Compound gear that makes the last two steps of a servo's reduction, free on a fixed 1 mm ground steel pin.

- Datum: underside of its wheel, Z up.
- Driven by an acetal pinion at 6.5 mm centres: 10 teeth, module 0.3, 20°, shift +0.75, reaching up to Z 2.28. Reduction 3.3:1.
- Drives an acetal wheel on that same neighbouring axis: 33 teeth, module 0.3, 25°, shift −0.03, from Z 2.4 to 6.6. Reduction 3.3:1. This wheel is lowered on last.
- Endwise: rests on the end of a pinion 3.2 across; a fixed boss stands above at Z 6.9.
- The room round the wheel is 11.3 across.
- At stall 0.040 N·m, with 27 N on the output mesh; 247 rpm, reversing.
- Greased, often damp.
- 100,000 a year.

Both sets of teeth work hard. I estimate 53 MPa at the roots of the ten that pass on 27 N, and 55 at the wheel's. Damp plain nylon bears about 45 and damp glass-filled nylon about 110, so the gear is PA6-GF30. It also runs against acetal in both meshes, not against its own kind.

The wheel has 33 teeth, a 2 mm face and is 10.3 mm across. The pinion's ten teeth rise from it to Z 6.83, past the whole face of the output wheel. Their upper ends are chamfered by 0.2 mm so that this wheel slides on.

The bore is 1.04 mm, for 0.04 of running play, and its core pin is lapped to hold that.

Moulded through three gates spaced evenly round the wheel, which fill it evenly. They break off in wells 0.3 mm deep at a radius of 3.2, outside the face it rests on.

CAD program (CadQuery, mm):

```python
"""Third gear."""

from math import acos, cos, degrees, pi, radians, sin, tan
import cadquery as cq


class Stage:
    def __init__(self, module, pinion, wheel, face, centres, angle, shift, addenda, backlash):
        self.module, self.pinion, self.wheel = module, pinion, wheel
        self.face, self.centres, self.angle = face, centres, angle
        self.shift, self.addenda, self.backlash = shift, addenda, backlash


LEAD_IN = 0.3
RUN = 0.04  # on the diameter of a gear's bore, whose core pin is lapped to suit its ground shaft
END_PLAY = 0.07  # at each of the three thrust faces of a stack
CENTRES = 6.5
MOTOR_X = 6.4
DECK_T = 1.1
STAGE_1 = Stage(0.25, 9, 42, 0.8, MOTOR_X, 22.5, 0.4, (0.95, 1.05), 0.08)
STAGE_2 = Stage(0.25, 10, 42, 1, CENTRES, 22.5, 0.45, (0.95, 1.15), 0.05)
STAGE_3 = Stage(0.3, 10, 33, 2, CENTRES, 20, 0.75, (0.85, 1.2), 0.04)
STAGE_4 = Stage(0.3, 10, 33, 4.2, CENTRES, 25, 0.2, (1, 1), 0.03)
TIP_CLEARANCE = 0.3  # in modules
TOOTH_CHAMFER = 0.2  # on the end of each pinion, over which its wheel slides into mesh
GATE_WELL_D, GATE_WELL_DEPTH, GATES = 1.2, 0.3, 3  # the wheels' gates tear off in wells, away from the thrust faces
WEB_GATE_R = 3.2
GEAR_GAP, WHEEL_GAP = 0.3, 0.4  # from a wheel to the housing, and to the next wheel
GEAR_1_Z = DECK_T + GEAR_GAP
GEAR_2_Z = GEAR_1_Z + STAGE_1.face + WHEEL_GAP
GEAR_3_Z = GEAR_2_Z + STAGE_2.face + WHEEL_GAP
OUTPUT_Z = GEAR_3_Z + STAGE_3.face + WHEEL_GAP
STACK_TOP = OUTPUT_Z + STAGE_4.face + GEAR_GAP
PIN_D = 1


def gear_outline(teeth, module, angle, shift, addendum, dedendum, thinned=0.0, phase=0.0):
    """An involute spur gear with rounded roots. At phase 0 a tooth points along +X, at 0.5 a gap."""
    alpha, pitch_r = radians(angle), module * teeth / 2
    base_r, tip_r, root_r = pitch_r * cos(alpha), pitch_r + module * (addendum + shift), pitch_r - module * (dedendum - shift)
    foot_r = max(base_r, root_r + 0.35 * module)
    thickness = module * (pi / 2 + 2 * shift * tan(alpha)) - thinned

    def flank(r, side, middle):
        roll = acos(base_r / r)
        half = thickness / (2 * pitch_r) + tan(alpha) - alpha - tan(roll) + roll
        return polar(r, middle + side * degrees(half))

    step, mid_r = 360 / teeth, (foot_r + tip_r) / 2
    outline = cq.Workplane("XY").moveTo(*flank(foot_r, -1, phase * step))
    for k in range(teeth):
        middle = (k + phase) * step
        outline = (
            outline.threePointArc(flank(mid_r, -1, middle), flank(tip_r, -1, middle))
            .threePointArc(polar(tip_r, middle), flank(tip_r, 1, middle))
            .threePointArc(flank(mid_r, 1, middle), flank(foot_r, 1, middle))
            .threePointArc(polar(root_r, middle + step / 2), flank(foot_r, -1, middle + step))
        )
    return outline.close()


def pinion_outline(stage, phase=0.0):
    """At phase 0 a gap points along -X, at 0.5 a tooth."""
    own, mate = stage.addenda
    return gear_outline(stage.pinion, stage.module, stage.angle, stage.shift, own, mate + TIP_CLEARANCE, phase=phase + (stage.pinion + 1) / 2)


def wheel_outline(stage):
    """The wheel's shift makes up the centre distance, and its teeth give the backlash."""
    mate, own = stage.addenda
    shift = stage.centres / stage.module - (stage.pinion + stage.wheel) / 2 - stage.shift
    return gear_outline(stage.wheel, stage.module, stage.angle, shift, own, mate + TIP_CLEARANCE, stage.backlash)


def chamfered(outline, bottom, top, tip_r, size):
    """A toothed outline from bottom to top, with the upper ends of its teeth chamfered."""
    corner = (
        cq.Workplane("XZ")
        .polyline([(tip_r - size, top), (tip_r + size, top - 2 * size), (tip_r + size, top)])
        .close()
        .revolve(360, (0, 0, 0), (0, 1, 0))
    )
    return outline.extrude(top - bottom).translate((0, 0, bottom)).cut(corner)


def pinion_teeth(stage, bottom, top, phase=0.0):
    tip_r = stage.module * (stage.pinion / 2 + stage.shift + stage.addenda[0])
    return chamfered(pinion_outline(stage, phase), bottom, top, tip_r, TOOTH_CHAMFER)


def gate_wells(r):
    """A ring of wells in a wheel's underside."""
    return cq.Workplane("XY").polarArray(r, 0, 360, GATES).circle(GATE_WELL_D / 2).extrude(GATE_WELL_DEPTH)


def bore(d, depth, lead_in=LEAD_IN):
    """The room of a hole that enters at z = 0 and runs up, with its lead-in."""
    return (
        cq.Workplane("XZ")
        .polyline([(0, 0), (d / 2 + lead_in, 0), (d / 2, lead_in), (d / 2, depth), (0, depth)])
        .close()
        .revolve(360, (0, 0, 0), (0, 1, 0))
    )


def polar(r, angle):
    return r * cos(radians(angle)), r * sin(radians(angle))


stage = STAGE_3
next_stage = STAGE_4
height = STACK_TOP - GEAR_3_Z
shaft_d = PIN_D
phase = 0.0

result = (
    wheel_outline(stage)
    .extrude(stage.face)
    .union(pinion_teeth(next_stage, stage.face, height - END_PLAY, phase))
    .cut(bore(shaft_d + RUN, height))
    .cut(gate_wells(WEB_GATE_R))
)
```
